Four sloping tubes carry a submersible's lower frame from its hull. Each ends at a bolted pad, and this part strengthens that joint.

- Strut: steel tube, 60 mm outside, 4 mm wall, square to the pad and ending on it.
- Pad: steel plate, 110 × 110 × 8 mm, centred on the strut. Two M12 screw heads, 18 mm across, stand 53.7 mm from the centre and need a key.
- All three pieces are welded together.
- Thrust along the strut: 20 kN when the craft is set down hard on deck.
- Towing: 2.5 kN across the strut, 102 mm from the pad.
- The sawn strut may be a millimetre or so short.
- Sea water; painted. Four a year.

A short strut would leave a gap under its weld. A collar that slides along the tube closes onto the pad whatever the saw did, and is then welded to both. It is S355, like the strut and the pad, and turned from tube.

The bore is drawn at 60.2 mm, for a strut of exactly 60. Tube of that size may be 0.25 mm or more oversize, and would then not go in. So each collar is bored to its own strut, 0.2 mm over the largest diameter measured near its end, and slips on with little root gap. An outside diameter of 70 mm gives a wall of 4.9 mm, a little more than the strut's own. Its edge stays almost 10 mm from the screw heads, which leaves room for a fillet weld and for the key.

Towing bends the joint with 2.5 kN × 102 mm = 255 N m. On the collar alone that is 17 MPa, and the 20 kN thrust adds 20. The length of 35 mm, over half the tube's diameter, keeps the collar square while it is tacked. All edges have a 0.5 mm chamfer.

CAD program (OpenSCAD, mm):

```openscad
// Strut collar.

$fn = 128;

GAP = 0.1; // root gap of welds on curved faces
STRUT_D = 60;
// at the head of each strut, to which it is bored
COLLAR_D = 70;
COLLAR_L = 35;

module sleeve(bore, d, z0, z1, c = 0.5) {
    r0 = bore / 2;
    r1 = d / 2;
    rotate_extrude()
        polygon([
            [r0 + c, z0], [r1 - c, z0], [r1, z0 + c], [r1, z1 - c],
            [r1 - c, z1], [r0 + c, z1], [r0, z1 - c], [r0, z0 + c]
        ]);
}

sleeve(STRUT_D + 2 * GAP, COLLAR_D, 0, COLLAR_L);
```
